- Shields a satellite antenna on top of a spraying drone's nose from rain, spray and knocks.
- Datum: centre of a flat round seat on the hood, 72 mm across; z up.
- The antenna stands on the seat: 44 mm across up to z 12, then narrowing, 59 mm tall. Keep 3 mm clear of it.
- The hood is 2.5 mm thick and has three 2.6 mm holes on a 28 mm radius, 120° apart. Tapping screws, 2.2 x 9.5 mm, come up through them.
- Radio signals must pass through the top and sides.
- No load but wind and handling.
- 1,000 a year, in the covers' colour.

Metal or carbon would blind the antenna, so the pod is plastic: PC-ABS, coloured through, with an even 2.5 mm wall over its top and sides.

It is a plain cup, 70 mm across and 75 mm tall, which leaves over 13 mm above the antenna. The foot is widened to 71.5 mm, so it nearly fills the seat and bears on a thicker edge. The top edge is rounded by 3.5 mm.

The screws come from inside the hood, which keeps heads and holes out of the rain. Each bites into a rib on the pod's wall with a 1.75 mm hole, 9 mm deep; 7 mm of screw reaches into it. The ribs are 4.6 mm wide and stop a little over 3 mm short of the antenna. They run up the full height, so they also stiffen the wall, and they widen toward the closed top, so that the core draws out freely. Solid ribs would be 4.6 mm thick at the foot and 6 mm at the top. That is about twice the wall, where half to two thirds is usual, so they would leave sink marks down the outside. A slot from outside therefore hollows each rib from z 2.5 up, leaving 1.5 mm of plastic at its sides and inner end. Below z 12 it is shallower, and leaves about 1.5 mm between itself and the screw's hole. The slot widens upward with the rib, so the mould's upper half can form it, and the pod stays closed to rain. With 1° of draft on the walls, a simple two-part mould makes it.

The part in CadQuery (millimetres):

```python
"""Antenna pod."""

from math import cos, radians, sin, tan
import cadquery as cq


def polar(radius, angle):
    return radius * cos(radians(angle)), radius * sin(radians(angle))


DRAFT = 1
COVER_WALL = 2.5
POD_D = 70
POD_HEIGHT = 75
POD_SCREWS = [polar(28, angle) for angle in (90, 210, 330)]


def pad(length, width, radius):
    """A rectangle with round corners."""
    return cq.Sketch().rect(length, width).vertices().fillet(radius)


def peg(d, length):
    """A round boss standing on the base; draft narrows it."""
    top = d / 2 - length * tan(radians(DRAFT))
    return cq.Workplane(obj=cq.Solid.makeCone(d / 2, top, length))


def flared_ribs(at, length, width, radius):
    """One upright block at each screw, widening by 0.55 degrees a side."""
    grow = POD_HEIGHT * tan(radians(0.55))
    foot = pad(length, width, radius)
    head = pad(length + 2 * grow, width + 2 * grow, radius + grow)
    rib = (
        cq.Workplane("XY", origin=at)
        .placeSketch(foot, head.moved(cq.Location(cq.Vector(0, 0, POD_HEIGHT))))
        .loft(ruled=True)
    )
    ribs = cq.Workplane("XY")
    for n in range(len(POD_SCREWS)):
        ribs = ribs.add(rib.rotate((0, 0, 0), (0, 0, 1), 90 + 120 * n))
    return ribs.combine()


def pod_body(inset):
    return (
        peg(POD_D - 2 * inset, POD_HEIGHT - inset)
        .faces(">Z")
        .edges()
        .fillet(3.5 - inset)
    )


def make_antenna_pod():
    pod = (
        pod_body(0)
        .cut(pod_body(COVER_WALL))
        .union(peg(POD_D + 1.5, 8))
        .cut(peg(POD_D - 2 * COVER_WALL, 8))
    )
    ribs = flared_ribs((29.5, 0, 0), 8, 4.6, 1.5).intersect(pod_body(1))
    # slots from outside hollow the ribs against sink marks; low down they keep clear of the screws
    slots = flared_ribs((33, 0, COVER_WALL), 12, 1.6, 0.5).cut(peg(61, 12))
    screws = cq.Workplane("XY").pushPoints(POD_SCREWS).circle(1.75 / 2).extrude(9)
    return pod.union(ribs).cut(slots).cut(screws)


result = make_antenna_pod()
```
